Top plate of a small competition robot. One a year. Datum: robot's centre, x forward, y left, mm.

- Rests on the frame, 344 × 160; fixing points (160, 0), (160, 50), (−160, ±50), (37, ±50).
- On top: slide pedestal, four M4 at x −143 and −62, y −59 and −31; turret, four M4 at x 94 and 146, y −73 and −7.
- Two controllers, 143 × 103, M3 at (±44, −119 and 9) and (±64, 42.5 and 130.5). Two power modules, M3 at x −100 and 92, y 23 and 71.
- Underneath: two worm mounts, each 46 wide across the robot, M4 at x −66 and −128, y −18.5 and 17.5. The rear one pushes forwards with up to 470 N, 19 below this piece.
- Passing through: a worm wheel 10 wide, 60 long at (−97, −0.5); a servo carrier 58 × 26 at (110, −40); leads near (0, 26) and (120, 46).
- Rocker switch, cut-out 19.2 × 12.9, at (143, 62).
- Indoors, with knocks.

The mounts above and below bolt to this one plane, so a flat sheet does the job. It is 3 mm 6061-T6, laser-cut in one pass and anodised black.

The worst load is the worm's 470 N, 19 mm below the sheet. The worm wheel's window takes 14 of the 36 mm between the rear mount's screws. If the 22 mm left took it all, they would see 470 × 19 / (22 × 3² / 6) = 271 MPa. The alloy yields at about 275, so that strip alone would have no margin. But the mount is a stiff bar 46 mm wide and loads 46 − 14 = 32 mm of sheet, which see 470 × 19 / (32 × 3² / 6) = 186 MPa, a margin of about 1.5.

The outline is the frame's rectangle with two wings, out to y −125 and 136.5, because the controllers overhang the frame. Pedestal and turret get 5.4 mm holes for clinch nuts, and the boxes get 4.2 mm holes for clinch standoffs, so all these screws go in from above without a spanner below.

The worm wheel's window is 64 × 14, 2 mm clear on each side of its rim. The servo carrier's is 60 × 28. Two slots of 14 × 46 with rounded corners take the leads and rubber edge trim. A 52 × 66 window under one controller saves weight.

The part in CadQuery (millimetres):

```python
"""Deck."""

import cadquery as cq

CLEAR = {3: 3.4, 4: 4.5}  # clearance holes for M3 and M4
CLINCH_HOLE, CLINCH_STANDOFF_HOLE = 5.4, 4.2  # self-clinching M4 nut and M3 standoff
HUB_HOLES = [(x, y) for x in (-44, 44) for y in (-64, 64)]
MODULE_HOLES = [(0, -24), (0, 24)]
PLATE = 3
INNER_Y = 77  # inner plates
END_POST_X = 160
MID_POST_X = 37
MEMBER_HOLE = 12
MEMBER_NUT_Y = 50
WINDOW_R = 4
END_X = END_POST_X + MEMBER_HOLE
CONTROL_Y, EXPANSION_Y, WING_RIM = -55, 86.5, 6  # both hubs lie on wings of the deck, with their sockets upward
MODULES_AT = [(-100, 47), (92, 47)]  # for the deposit arm and for the intake
MAIN_SWITCH = (143, 62)
DECK_SLOT, DECK_SLOTS = (14, 46), [(0, 26, 90), (120, 46, 0)]  # cable ways: place and turn
ARM_Y = -40  # both arms work in this plane
TILT_X = -97
BRACKET, BRACKET_IN = 6, 28.5
BRACKET_OUT = BRACKET_IN + BRACKET
PEDESTAL_HOLES = [(x, y) for x in (-46, 35) for y in (-19, 9)]
WORM_WHEEL_FACE = 10
WORM_Y = ARM_Y + BRACKET_OUT + WORM_WHEEL_FACE / 2
WORM_MID = 35
WORM_BLOCK = 8
WORM_BLOCK_SCREW = 18
WORM_BEARING = 62
SHOULDER_X = 120
TURRET_LUG, TURRET_LUG_X = (58, 26), -10  # holds the turret servo, through the deck
TOWER_HOLES = [(x, y) for x in (-26, 26) for y in (-33, 33)]


def within(places, points):
    return [(px + x, py + y) for px, py in places for x, y in points]


MEMBER_SCREWS = [(x, s * MEMBER_NUT_Y) for x in (END_POST_X, -END_POST_X, MID_POST_X) for s in (-1, 1)]
DECK_SCREWS = [(END_POST_X, 0), *MEMBER_SCREWS[1:]]
HUB_FEET = (
    within([(0, CONTROL_Y)], HUB_HOLES)
    + within([(0, EXPANSION_Y)], [(-y, x) for x, y in HUB_HOLES])
    + within(MODULES_AT, MODULE_HOLES)
)
WORM_BLOCK_X = TILT_X + WORM_MID - WORM_BLOCK / 2
WORM_BLOCK_HOLES = [
    (x, WORM_Y + s * WORM_BLOCK_SCREW) for x in (WORM_BLOCK_X, WORM_BLOCK_X - WORM_BEARING) for s in (-1, 1)
]


def plate(x, y, length, width):
    return cq.Workplane("XY").center(x, y).rect(length, width).extrude(PLATE)


def window(x, y, length, width, radius=WINDOW_R):
    return plate(x, y, length, width).edges("|Z").fillet(radius)


def make_deck():
    wing_x, wing_y = (2 * (half + WING_RIM) for half in HUB_HOLES[-1])
    deck = (
        plate(0, 0, 2 * END_X, 2 * (INNER_Y + PLATE))
        .union(plate(0, CONTROL_Y, wing_x, wing_y))
        .union(plate(0, EXPANSION_Y, wing_y, wing_x))
        .edges("|Z")
        .fillet(4)
    )
    deck = (
        deck.faces(">Z")
        .workplane(origin=(0, 0, PLATE))
        .pushPoints(DECK_SCREWS + WORM_BLOCK_HOLES)
        .hole(CLEAR[4])
        .pushPoints(within([(TILT_X, ARM_Y)], PEDESTAL_HOLES) + within([(SHOULDER_X, ARM_Y)], TOWER_HOLES))
        .hole(CLINCH_HOLE)
        .pushPoints(HUB_FEET)
        .hole(CLINCH_STANDOFF_HOLE)
    )
    deck = (
        deck.cut(window(TILT_X, WORM_Y, 64, WORM_WHEEL_FACE + 4, 2))
        .cut(window(*MAIN_SWITCH, 19.2, 12.9, 0.1))  # cut-out of the 21 x 15 rocker switch
        .cut(window(SHOULDER_X + TURRET_LUG_X, ARM_Y, TURRET_LUG[0] + 2, TURRET_LUG[1] + 2, 3))
    )
    for x, y, turn in DECK_SLOTS:
        deck = deck.cut(window(x, y, *DECK_SLOT).rotate((x, y, 0), (x, y, 1), turn))
    return deck.cut(window(0, -26, 52, 66, 8))  # lightening window


result = make_deck()
```
